Each of a surgical console's two hand controllers, whose mountings are mirror images, needs a rear carrier for three servomotors; measured from the controller's centre with y up, they sit at radius 76 mm at 90, 210 and 330°, each with a 40 mm flange, a pilot 30 mm across and 2.5 mm long, M4 screws on a 46 mm circle, 0.65 kg and 0.72 N m of reaction. The carrier bolts to two 45 mm rails at y = 21 and 96 by M6 screws at x = -216, -175 and -134, and to three posts with M4 threads at radius 114 mm, at 30, 150 and 270°, while a 30 mm locating spigot, 5 mm long, enters each motor seat from the front. It also holds an M12 cable gland at the centre, a cable clip at (28, -78) and an earth lug at (-159, 58), both on M4; four carriers are needed a year.

A flat plate does the whole job: a disc of radius 121 mm round the motors, with an arm out to the rails. I take 8 mm 6061-T6. The motor's pilot and the spigot share one hole and need 7.5 mm of its depth, and M4 threads get two diameters.

The outline is laser-cut. The three seats are bored on the mill to 30.04 mm, because they place the motors and a cut edge isn't true enough for that. Post and rail holes have clearance; the motor, clip and earth holes are tapped M4, and the centre takes the gland's M12 thread.

Every hole goes right through and the motor pattern is symmetrical about the vertical. The same plate, turned over, therefore serves the other hand, and the shop makes one part instead of two. The disc leaves 4.7 mm of metal outside the post holes.

The part in FreeCAD (millimetres):

```python
"""Rear wing."""

import FreeCAD as App
import Part
from FreeCAD import Vector
from math import asin, atan2, cos, degrees, hypot, radians, sin

CLEAR = {2: 2.4, 2.5: 2.9, 3: 3.4, 4: 4.5, 5: 5.5, 6: 6.6, 8: 9}
LEAD_IN = 0.3
PLATE = 8
WING_EARTH = (150, 898)
RAIL_Z = (861, 936)
WING_SCREW_X = (93, 134, 175)
DELTA_X, DELTA_Z, CHAINS = 309, 840, (0, 120, 240)
WING_R, WING_END, WING_BOTTOM, POST_R = 121, 72, -6, 114
SCREW_R = 76
SERVO_PILOT = 30
SERVO_PCD = 46
FEED_CLIP_AT = (28, -78)
Z = Vector(0, 0, 1)


def polar(r, angle):
    return r * cos(radians(angle)), r * sin(radians(angle))


def ring_of(r, angles=(90, 210, 330)):
    return [polar(r, a) for a in angles]


def thrice(spots):
    """The spots, repeated at 0, 120 and 240 degrees round the centre."""
    return [polar(hypot(x, y), degrees(atan2(y, x)) + a) for a in CHAINS for x, y in spots]


def level(z, spots=((0, 0),)):
    return [Vector(x, y, z) for x, y in spots]


def drill(shape, points, out, d, depth):
    """Holes that open toward out at the points."""
    return shape.cut([Part.makeCylinder(d / 2, depth, p, -out) for p in points])


def seat(shape, points, out, d, depth):
    """Reamed or bored holes, with a lead-in."""
    shape = drill(shape, points, out, d, depth)
    return shape.cut([Part.makeCone(d / 2 + LEAD_IN, d / 2, LEAD_IN, p, -out) for p in points])


WING_SCREWS = [(x - DELTA_X, z - DELTA_Z) for x in WING_SCREW_X for z in RAIL_Z]
SERVO_SCREWS = ring_of(SERVO_PCD / 2, (45, 135, 225, 315))


def wing_blank():
    """The plate with its rail and post holes, drawn for the right hand; it is turned over for the left."""
    end = WING_END - DELTA_X
    z = -PLATE / 2
    # the fillet between the bottom edge and the round touches both from outside
    fillet = 12
    angle = degrees(asin((fillet - WING_BOTTOM) / (WING_R + fillet)))
    centre = Vector(*polar(WING_R + fillet, 180 + angle), z)
    on_edge = Vector(centre.x, WING_BOTTOM, z)
    on_round = Vector(*polar(WING_R, 180 + angle), z)
    middle = centre + Vector(*polar(fillet, (90 + angle) / 2), 0)
    corners = level(z, [(0, WING_R), (end + 7, WING_R), (end, WING_R - 7), (end, WING_BOTTOM + 7), (end + 7, WING_BOTTOM)])
    edges = Part.makePolygon(corners + [on_edge]).Edges
    edges.append(Part.Arc(on_edge, middle, on_round).toShape())
    edges.append(Part.Arc(on_round, Vector(WING_R, 0, z), corners[0]).toShape())
    blank = Part.Face(Part.Wire(edges)).extrude(Vector(0, 0, PLATE))
    blank = drill(blank, level(PLATE / 2, WING_SCREWS), Z, CLEAR[6], PLATE)
    return drill(blank, level(PLATE / 2, thrice([(0, -POST_R)])), Z, CLEAR[4], PLATE)


top = PLATE / 2
part = wing_blank()
part = seat(part, level(top, thrice([(0, SCREW_R)])), Z, SERVO_PILOT + 0.04, PLATE)  # for the motor's pilot and the locating spigot
part = drill(part, level(top, thrice([(x, y + SCREW_R) for x, y in SERVO_SCREWS])), Z, 4, PLATE)
part = drill(part, level(top, [(WING_EARTH[0] - DELTA_X, WING_EARTH[1] - DELTA_Z), FEED_CLIP_AT]), Z, 4, PLATE)
part = drill(part, level(top), Z, 12, PLATE)  # M12 x 1.5 for the sensor cable's gland

result = part
Part.show(result)
```
